- Purpose: the face of a lid that serves as a painter's easel. A canvas lies against its outer side, so nothing may stand up there where the canvas rests.
- Frame: a rebate 258 x 368 mm with 3.5 mm corner radii, 4 mm wide and 3 mm deep. The panel ties the frame square.
- Canvas ledge, on the outer side: two M5 bolts, 98 mm each side of the centre line and 153 mm from the panel's middle toward the hinge. They carry a 2 kg canvas.
- Guide block, on the inner side: centred 155 mm from the middle, away from the hinge. It has two 2.1 mm holes, 13 mm deep, 21 mm each side of the centre line.
- A mast 22 mm wide slides on the inner side under this block, pressed against the panel with about 300 N.
- Humidity runs from 35 to 70%; one per box, 20,000 a year.

A solid board this wide would swell by millimetres across its grain and force the frame apart. Plywood hardly moves, so it can be glued in all round, and then it keeps the frame square. The 3 mm sheet fills the rebate flush.

It is cut to 257.8 x 367.8 mm, with 0.1 mm of room on every edge, and its corners follow the 3.5 mm radii.

The ledge's bolts pass through 5.5 mm holes. Each carries about 10 N along the sheet, or 10 / (5 x 3) = 0.7 MPa on the hole's edge, so no reinforcement is needed.

The guide block is pulled away from the panel whenever the mast is clamped. Two 3 mm screws back up its glue, through 3.2 mm holes. Their 90° countersinks are 6 mm wide and 1.4 mm deep, which keeps the heads out of the canvas's way and leaves about half the sheet under them.

The model, in CadQuery:

```python
"""Lid panel."""

import cadquery as cq

WIDTH = 270
LENGTH = 380
WALL = 10
PLY = 3
FIT = 0.1
PANEL_T, REBATE, PANEL_R, PANEL_SCREW_HOLE, PANEL_SINK = PLY, 4, 3.5, 3.2, 6
PANEL_W, PANEL_L = WIDTH - 2 * (WALL - REBATE), LENGTH - 2 * (WALL - REBATE)
BOLT_HOLE = 5.5
BLOCK_L = 50
BLOCK_Y = WALL + BLOCK_L / 2
BLOCK_SCREW_X = 21
LEDGE_Y, LEDGE_BOLT_X = 343, 98
PANEL_SCREWS = [(i * BLOCK_SCREW_X, BLOCK_Y - LENGTH / 2) for i in (1, -1)]
PANEL_BOLTS = [(i * LEDGE_BOLT_X, LEDGE_Y - LENGTH / 2) for i in (1, -1)]

panel = (
    cq.Workplane("XY")
    .box(PANEL_W - 2 * FIT, PANEL_L - 2 * FIT, PANEL_T, centered=(True, True, False))
    .edges("|Z")
    .fillet(PANEL_R)
    .faces(">Z")
    .workplane(origin=(0, 0, PANEL_T))
    .pushPoints(PANEL_BOLTS)
    .hole(BOLT_HOLE)
    .faces(">Z")
    .workplane(origin=(0, 0, PANEL_T))
    .pushPoints(PANEL_SCREWS)  # screws into the guide block
    .cskHole(PANEL_SCREW_HOLE, PANEL_SINK, 90)
)

result = panel
```
